This part couples a valve's air drive to its bonnet, and sets how high the drive sits. Zero is the top of the locknut beneath it.

- Bonnet: male M16 x 1, reaching up to +8.2. Turning your part on this thread sets the height, before the drive is fitted.
- Drive housing: aluminium. It rests on your part at +3.2, inside a 28.5 mm recess, with a 22 mm bore from there up to +27.
- Two hardened pins, 2.5 mm in diameter, cross the housing at +10.0, one on each side, 10.3 mm from the axis. They hold the housing down against 1.25 kN at every closing.
- A plunger of 11.92 mm moves up and down inside, from +9.5 upwards.

The housing must turn to any direction and then be locked by an M3 dog-point screw at +10.0, its dog 2 mm in diameter and 1.5 mm long. One per valve, 300 a year.

Since the housing must face any way, the pins run in a groove all round. It is 3 mm wide, from +8.3 to +11.3, with an 18 mm root, and the pins reach 1.9 mm into it. The locking screw presses on the same root. With a sharp upper edge it would stop 0.175 mm short: the groove is 1.975 mm deep, the dog only 1.5 mm long, and the M3 shoulder behind it would catch that edge. So the edge has a chamfer of 0.4 mm at 45°, which lets the dog reach the root with 0.225 mm to spare at the shoulder. The pins still bear inside the chamfer, 10.3 mm from the axis, each over 4.8 mm of its length instead of 7.6 mm.

The groove lies just above the bonnet's end, so the whole pull crosses its root. Outside the M16 thread that section has π/4 × (18² - 16²) = 53 mm², which gives 23 MPa at 1.25 kN. The root corners are rounded to 0.5 mm.

Hard pins would dent a soft groove wall, so the material is 440C, turned, hardened and ground. The 21.95 mm outside centres the housing's 22 mm bore. A flange of 28.3 mm, 3.2 mm thick, carries the housing. Two flats, 26 mm apart, take a spanner for setting the height and are covered afterwards.

The model, in build123d:

```python
"""Socket."""

import math
from build123d import *

FIT = 0.05  # play of sliding and centring fits, off the shaft
BONNET_D = 16
SOCKET_D = 22
SOCKET_H = 15
FLANGE_D = 28.3
FLANGE_T = 3.2
FLANGE_AF = 26
GROOVE_Z, GROOVE_W = 8.3, 3
GROOVE_D, GROOVE_R = 18, 0.5
GROOVE_EDGE = 0.4  # chamfers the groove's upper edge, to clear the shoulder behind the locking screw's dog
UP = (Align.CENTER, Align.CENTER, Align.MIN)


def outline(*corners, bore=False):
    """(diameter, z) points of a turned outside or bore, from below; a third number chamfers that corner."""
    face = 2 if bore else -2
    path = [(corners[0][0] + face, corners[0][1]), *corners, (corners[-1][0] + face, corners[-1][1])]
    points = []
    for before, (d, z, *size), after in zip(path, corners, path[2:]):
        for other in (before, after) if size else ():
            share = size[0] / math.hypot((other[0] - d) / 2, other[1] - z)
            points.append((d + (other[0] - d) * share, z + (other[1] - z) * share))
        points += [] if size else [(d, z)]
    return points


def section(points):
    """The half section between an outline and its axis."""
    with BuildSketch(Plane.XZ) as half:
        Polygon(*dict.fromkeys([(0, points[0][1]), *[(d / 2, z) for d, z in points], (0, points[-1][1])]), align=None)
    return half.sketch


def band(d0, d1, z, width):
    """The section of a groove or ring."""
    with BuildSketch(Plane.XZ) as ring:
        with Locations((min(d0, d1) / 2, z)):
            Rectangle(abs(d1 - d0) / 2, width, align=Align.MIN)
    return ring.sketch


SOCKET_OUT = outline((FLANGE_D, 0, 0.2), (FLANGE_D, FLANGE_T), (SOCKET_D - FIT, FLANGE_T, 0.4), (SOCKET_D - FIT, SOCKET_H, 0.6))
SOCKET_IN = outline((BONNET_D, 0, 0.2), (BONNET_D, SOCKET_H, 0.2), bore=True)
SOCKET_GROOVE = (GROOVE_D, SOCKET_D, GROOVE_Z, GROOVE_W)


def make_sleeve(outside, inside, *grooves):
    with BuildPart() as sleeve:
        revolve(section(outside), Axis.Z)
        for cut in (section(inside), *(band(*groove) for groove in grooves)):
            revolve(cut, Axis.Z, mode=Mode.SUBTRACT)
    return sleeve.part


with BuildPart() as socket:
    add(make_sleeve(SOCKET_OUT, SOCKET_IN, SOCKET_GROOVE))
    fillet(socket.edges().filter_by(GeomType.CIRCLE).filter_by(lambda edge: math.isclose(2 * edge.radius, GROOVE_D)), GROOVE_R)
    outside = socket.edges().filter_by(GeomType.CIRCLE).filter_by(lambda edge: math.isclose(2 * edge.radius, SOCKET_D - FIT))
    chamfer(outside.sort_by(Axis.Z)[-2], GROOVE_EDGE)  # the groove's upper edge, next below the top chamfer's
    Box(2 * FLANGE_D, FLANGE_AF, SOCKET_H, align=UP, mode=Mode.INTERSECT)  # spanner flats

result = socket.part
```
